A 60 mm servo drives a toothed belt inside a robot's elbow, and I need the piece between motor and housing. It must let the fitter set the belt's tension by moving the motor 1.5 mm either way along the line between the pulleys.

Take the motor's axis at mid-travel as datum. The housing offers a flat pad, 62 mm along that line and 96 across, with a 60 mm opening in the middle and four M5 threads at ±18 along and ±40 across. The robot is sealed to IP65, so the plate, bedded in liquid gasket, must close that opening wherever the motor is set. Beside the pad the casting leaves room for a plate to reach 35 mm from the datum along the line. The motor has a 60 mm square flange 7 mm thick, a 50 mm pilot 3 mm high and four M5 clearance holes on a 70 mm circle, on the diagonals; its shaft points into the housing. Its screws are M5 × 12, put in from the motor's side. It weighs 1.7 kg; allow 200 N of belt pull. We need 300 a year.

The motor screws to the plate and the plate slides on the housing, so tension can be set from outside with the motor complete.

A laser-cut plate of 6.35 mm S235 is enough. It is 65 mm along the line and 96 mm across. A plate 61 mm wide, close to the pad's size, is too narrow: moved more than 0.5 mm from mid-travel it uncovers the edge of the opening, and at 1.5 mm it leaves a gap 1 mm wide. At 65 mm the plate covers the whole pad at both ends of the travel, where it still laps the edge of the opening by 1 mm, and it reaches 34 mm from the datum, within the 35 mm allowed. The M5 × 12 screws pass the 7 mm flange and leave 5 mm of thread in the plate, one full diameter, so it can be tapped and needs no nuts inside the housing.

Four slots, 5.5 mm wide with 3 mm of travel, lie over the housing's threads. At 40 mm from the middle their screw heads clear the 30 mm half-width of the motor by almost 6 mm, so a key reaches them. The centre hole is 50.3 mm, which locates the motor's pilot. Friction under four M5 screws holds far more than 200 N. The plate is tapped in a jig, tumbled and painted.

CAD program (FreeCAD, mm):

```python
"""Roll motor plate."""

from math import cos, radians, sin

import FreeCAD as App
import Part
from FreeCAD import Vector

ROLL_Z = 200  # the pulleys' axes above the elbow's axis
THICK = 6.35
ROLL_MOTOR_Y = -127.4  # belt 500-5M
CLEAR = {5: 5.5}
SERVO_400 = {"spigot": 50, "circle": 70, "bolt": 5}


def ring(diameter, count, start=0):
    angles = [radians(start + 360 * k / count) for k in range(count)]
    return [(diameter / 2 * cos(a), diameter / 2 * sin(a)) for a in angles]


def grid(us, vs):
    return [(u, v) for u in us for v in vs]


ROLL_PLATE_SCREWS = grid((ROLL_MOTOR_Y - 18, ROLL_MOTOR_Y + 18), (ROLL_Z - 40, ROLL_Z + 40))


def disc(diameter, u=0, v=0):
    return Part.makeCylinder(diameter / 2, THICK, Vector(u, v, 0))


def slot(width, travel, u, v):
    r, u0, u1 = width / 2, u - travel / 2, u + travel / 2
    a, b = Vector(u0, v - r, 0), Vector(u1, v - r, 0)
    c, d = Vector(u1, v + r, 0), Vector(u0, v + r, 0)
    wire = Part.Wire([
        Part.LineSegment(a, b).toShape(),
        Part.Arc(b, Vector(u1 + r, v, 0), c).toShape(),
        Part.LineSegment(c, d).toShape(),
        Part.Arc(d, Vector(u0 - r, v, 0), a).toShape(),
    ])
    return Part.Face(wire).extrude(Vector(0, 0, THICK))


# The pad's 62 and the travel of 3 make 65, so the plate closes the housing's opening wherever the motor is set
plate = Part.makeBox(65, 96, THICK, Vector(-65 / 2, -96 / 2, 0))
plate = plate.makeFillet(7, [e for e in plate.Edges if e.BoundBox.ZLength > THICK / 2])

holes = [disc(SERVO_400["spigot"] + 0.3)]
holes += [slot(CLEAR[5], 3, y - ROLL_MOTOR_Y, z - ROLL_Z) for y, z in ROLL_PLATE_SCREWS]
# motor screws
holes += [disc(SERVO_400["bolt"], u, v) for u, v in ring(SERVO_400["circle"], 4, 45)]

result = plate.cut(holes)
Part.show(result)
```
